- Upper surface of a drone's left inner wing panel, between the pod and a field joint.
- Datum: the panel's root end at the leading edge.
- Shape: cambered wing section, 13.1% thick. The chord is 518 mm at the root and 458 mm at the outer end, with the leading edge 23 mm further back there.
- The neighbouring shells leave 467 mm of span, gaps already taken off.
- Ribs stand under it 3, 197, 392 and 464 mm from the root.
- It meets a lower skin along the leading and trailing edges. A glass tape inside the nose, reaching 8 mm back, and a balsa strip 13 mm wide in the trailing edge are glued to both skins.
- A stiff lining is bonded inside it before closing, and carries the bending and buckling loads.
- Load on the face itself: about 1 kPa of suction.
- Sun, rain and handling. 60 a year.

The lining provides the stiffness, so this skin only has to give a true, smooth and weatherproof surface and act as the form in which the lining cures. Sheet this thin is too limp to keep its shape alone, so it must lie in a cradle cut to its outer face until the lining has cured. Weight decides the thickness: at 0.5 mm the panel is about 140 g, and every further 0.1 mm would add 28 g.

I form it from polycarbonate sheet over a plug and trim it on the router. One plug serves every set, the sheet is tough enough for handling on site, and paint covers it against the sun.

The shell runs in one piece from the leading to the trailing edge and tapers in straight lines from root to outer end, so the plug is simple to cut. Both long edges end in a flat rim, where the skin beds on the lower one with 0.15 mm of glue. The rim is only 0.45 mm wide, so the tape in the nose and the strip in the trailing edge hold the seam. There are no openings in it, so nothing on top of the wing lets in rain.

The model, in build123d:

```python
"""Left inner upper skin, where it stands on the aircraft: x runs aft from the nose, y to the right from the centre line, z up.
The brief's datum, the root end at the leading edge, lies at (795, -362.8, 561)."""

import math
from collections import namedtuple
from functools import cache
from build123d import *

WING_WALL = 0.5
BOND = 0.15  # epoxy bond line
SEAM = 0.8  # gap at the root; at the field joint each panel gives up half of it
ROOT_Y = 362
LIP = 5
Panel = namedtuple("Panel", "y le te z incidence camber thickness wall")
WING = Panel((ROOT_Y, 2290), (795, 888), (1313, 1160), (561, 569), 1.9, 0.028, 0.131, WING_WALL)
SPLIT_Y = 830  # field joint between inner and outer wing
FOIL_STEPS = [k / 14 for k in range(-14, 15)]  # round a section: the square is the share of the chord, the sign the face
BOOM_Y = 783
SPAR_Z = 571
DRAG_X = 1130
OUTER_LOCK_Y = 715
LOCK_WELL = 19.5
PYLON_WINDOW = (932, 1152, 29)


def spline(points):
    return Edge.make_spline(list(points), parameters=list(range(len(points))))


def lines(*points):
    return [Edge.make_line(a, b) for a, b in zip(points, points[1:])]


def along(panel, pair, y):
    return pair[0] + (pair[1] - pair[0]) * (y - panel.y[0]) / (panel.y[1] - panel.y[0])


def ordinate(panel, s, side):
    """Height of a NACA four-digit section over its chord line, as a share of the chord; side 1 is the upper face."""
    s = min(max(s, 0), 1)
    half = 5 * panel.thickness * (0.2969 * s**0.5 - 0.126 * s - 0.3516 * s**2 + 0.2843 * s**3 - 0.1036 * s**4)
    return panel.camber * ((0.8 * s - s * s) / 0.16 if s < 0.4 else (0.2 + 0.8 * s - s * s) / 0.36) + side * half


def foil_z(panel, x, y, side):
    """Height of the inside of a panel's skin; side 0 gives the camber line."""
    le, te = along(panel, panel.le, y), along(panel, panel.te, y)
    return along(panel, panel.z, y) - (x - le) * math.tan(math.radians(panel.incidence)) + (te - le) * ordinate(panel, (x - le) / (te - le), side)


def foil_row(panel, y, side):
    le, te = along(panel, panel.le, y), along(panel, panel.te, y)
    return [Vector(x, y, foil_z(panel, x, y, side)) for x in (le + (te - le) * s for s in (t * t for t in FOIL_STEPS if t >= 0))]


def normals(grid, side):
    """Outward normals of rows of points that run aft and follow each other along +y."""
    near = lambda row, k: row[min(k + 1, len(row) - 1)] - row[max(k - 1, 0)]
    return [[near(row, i).cross(near([r[i] for r in grid], j)).normalized() * side for i in range(len(row))] for j, row in enumerate(grid)]


def skin(grid, side, wall, seam=None):
    """A half shell on the outside of the grid; both long edges end in a flat rim for the bond, which follows the seam."""
    land, sections = Vector(0, 0, side * wall * (1 if seam else 0.9)), []
    for j, (row, out) in enumerate(zip(grid, normals(grid, side))):
        inner, before, after = 0 < j < len(grid) - 1, grid[max(j - 1, 0)], grid[min(j + 1, len(grid) - 1)]
        inside, rims = list(row), []
        for k, way in ((0, -1), (-1, 1)):
            inside[k] += Vector(0, 0, side * BOND / 2)
            rim = Vector(after[k].Y - before[k].Y, inner * (before[k].X - after[k].X)).normalized() * (0.9 * way * wall)
            rims.append(rim + land + Vector(0, 0, seam(row[k].X + rim.X) - seam(row[k].X) if seam else 0))
        shares = [max(1 - abs(p.Z - seam(p.X)) / LIP, 0) if seam else 0 for p in row]
        outside = [p + Vector(n.X, inner * n.Y, n.Z) * wall * (1 - t) + rims[2 * i >= len(row)] * t for i, (p, n, t) in enumerate(zip(row, out, shares))]
        outside[0], outside[-1] = inside[0] + rims[0], inside[-1] + rims[1]
        sections.append(Wire([spline(outside), *lines(outside[-1], outside[-1] - land, inside[-1]), spline(inside[::-1]), *lines(inside[0], outside[0] - land, outside[0])]))
    return Solid.make_loft(sections, ruled=len(grid) == 2)


@cache
def panel_skin(panel, y0, y1, side):
    return skin([foil_row(panel, y, side) for y in (y0, y1)], side, panel.wall)


@cache
def make_right_inner_skin(side):
    start, end, width = PYLON_WINDOW
    with BuildPart() as shell:
        add(panel_skin(WING, ROOT_Y + SEAM, SPLIT_Y - SEAM / 2, side))
        if side < 0:
            with BuildSketch():
                with Locations(((start + end) / 2, BOOM_Y + 6)):
                    RectangleRounded(end - start, width, 5)
                with Locations((DRAG_X, OUTER_LOCK_Y)):
                    Circle(LOCK_WELL / 2)
            extrude(amount=SPAR_Z, mode=Mode.SUBTRACT)
    return shell.part


side = 1
piece = make_right_inner_skin(side)

with BuildPart() as image:
    add(piece.mirror(Plane.XZ))

result = image.part
```
